Design the carrier for a common-mode choke, which keeps a power supply's switching noise off the mains. Datum: the board's surface under the middle; Y along the coils' axis, X across, in mm.

- Two coils, one for line and one for neutral, side by side on one core leg. Each needs about 17 mm² of winding section.
- At least 2.5 creepage between the coils
- Core: two U halves closing into an upright ring. The lower leg, 6 wide and 4.5 high, passes through the coils; the upper leg lies 7 above it. The window is 12 long.
- Four solder pins of 1 diameter at X ±5, Y ±7.3, one pair for each coil; leads are wrapped round them above the board
- Wave soldering; 1.1 A at up to 240 V; 50 °C cabinet
- Yearly need: 200,000

Line and neutral share one core leg, so the bobbin has to keep them apart. Three flanges form two sections, each 4.15 mm wide. A coil wound 4.2 mm high then gets 4.15 x 4.2 = 17.4 mm².

The flanges stand 5 mm above the tube, 0.8 mm more than the coils. Over the middle flange, about 0.9 mm thick at its drafted edge, the creepage path is 0.8 + 0.9 + 0.8 = 2.5 mm. Higher flanges would soon meet the core's upper leg, 7 mm above the lower one.

The bore is 6.4 x 4.9 mm at its middle, 0.4 mm more than the leg each way, and widens toward both ends so that two slides can draw. The tube's wall is about 1 mm. Over the flanges the spool is 11.6 mm long, within the 12 mm window.

A bar at each end holds two pins, 3 mm deep. It stands 2.8 mm above the board, which leaves room for the wrapped leads. The part is injection moulded in PBT-GF30 V0, which withstands the soldering.

The model, in FreeCAD:

```python
"""Choke bobbin. Two sections, for line and neutral, with a pin bar at each end."""

import math

import FreeCAD as App
import Part
from FreeCAD import Vector

DRAFT = 0.55
PLAY = 0.2
PIN_D = 1
PIN_GRIP = 0.01
CHEEK = 1.1
BAR_W = 4
BAR_Z = 2.8
PIN_DEEP = 3
CHOKE_PINS = 10
CHOKE_ROWS = 14.6
U_T = 6
U_LEG = 4.5
SPOOL_L, SPOOL_WALL, SPOOL_R, SPOOL_RIM = 11.6, 1, 1.2, 5
SPOOL_W, SPOOL_H, SECTION_W = U_T + 2 * (PLAY + SPOOL_WALL), U_LEG + 2 * (PLAY + SPOOL_WALL), (SPOOL_L - 3 * CHEEK) / 2
CHOKE_Z = BAR_Z + SPOOL_RIM + SPOOL_H / 2


def between(x0, x1, z0, z1, length, draft=DRAFT):
    """A rectangle by its edges, drawn out along +y with drafted sides."""
    d = length * math.tan(math.radians(draft))
    return Part.makeWedge(x0, 0, z0, z0 + d, x0 + d, x1, length, z1, z1 - d, x1 - d)


def paired(x0, x1, z0, z1, length):
    """That block and its twin on the other side."""
    return [between(x0, x1, z0, z1, length), between(-x1, -x0, z0, z1, length)]


def row(count, pitch):
    return [(k - (count - 1) / 2) * pitch for k in range(count)]


CHOKE_PIN_AT = [(x, s * CHOKE_ROWS / 2) for s in (1, -1) for x in row(2, CHOKE_PINS)]


def choke_bore(length):
    w, h = U_T + 2 * PLAY, U_LEG + 2 * PLAY
    return between(-w / 2, w / 2, CHOKE_Z - h / 2, CHOKE_Z + h / 2, length, -DRAFT)


end, rim = SPOOL_L / 2 + BAR_W, SPOOL_H + 2 * SPOOL_RIM

# Cheeks and pin bars, drawn along +y and then turned to +x and -x
half = [
    between(c - CHEEK / 2, c + CHEEK / 2, CHOKE_Z - rim / 2, CHOKE_Z + rim / 2, SPOOL_W / 2 + SPOOL_RIM)
    for c in row(3, SECTION_W + CHEEK)
]
bar_l, bar_top = (CHOKE_PINS + BAR_W) / 2, BAR_Z + PIN_DEEP + SPOOL_WALL
half += paired((SPOOL_L - CHEEK) / 2, end, BAR_Z, bar_top, bar_l)
half += paired(end - SPOOL_WALL, end, 0, bar_top, bar_l)
blocks = [b.rotated(Vector(0, 0, 0), Vector(0, 0, 1), angle) for angle in (-90, 90) for b in half]

spool_l = SPOOL_L - CHEEK
spool = Part.makeBox(SPOOL_W, spool_l, SPOOL_H, Vector(-SPOOL_W / 2, -spool_l / 2, CHOKE_Z - SPOOL_H / 2))
spool = spool.makeFillet(SPOOL_R, [e for e in spool.Edges if e.BoundBox.YLength > spool_l / 2])

bobbin = spool.multiFuse(blocks).removeSplitter()

bore = choke_bore(end)
bobbin = bobbin.cut(bore).cut(bore.mirror(Vector(0, 0, 0), Vector(0, 1, 0)))
for x, y in CHOKE_PIN_AT:
    bobbin = bobbin.cut(Part.makeCylinder((PIN_D - PIN_GRIP) / 2, BAR_Z + PIN_DEEP, Vector(x, y, 0)))

result = bobbin.removeSplitter()
Part.show(result)
```
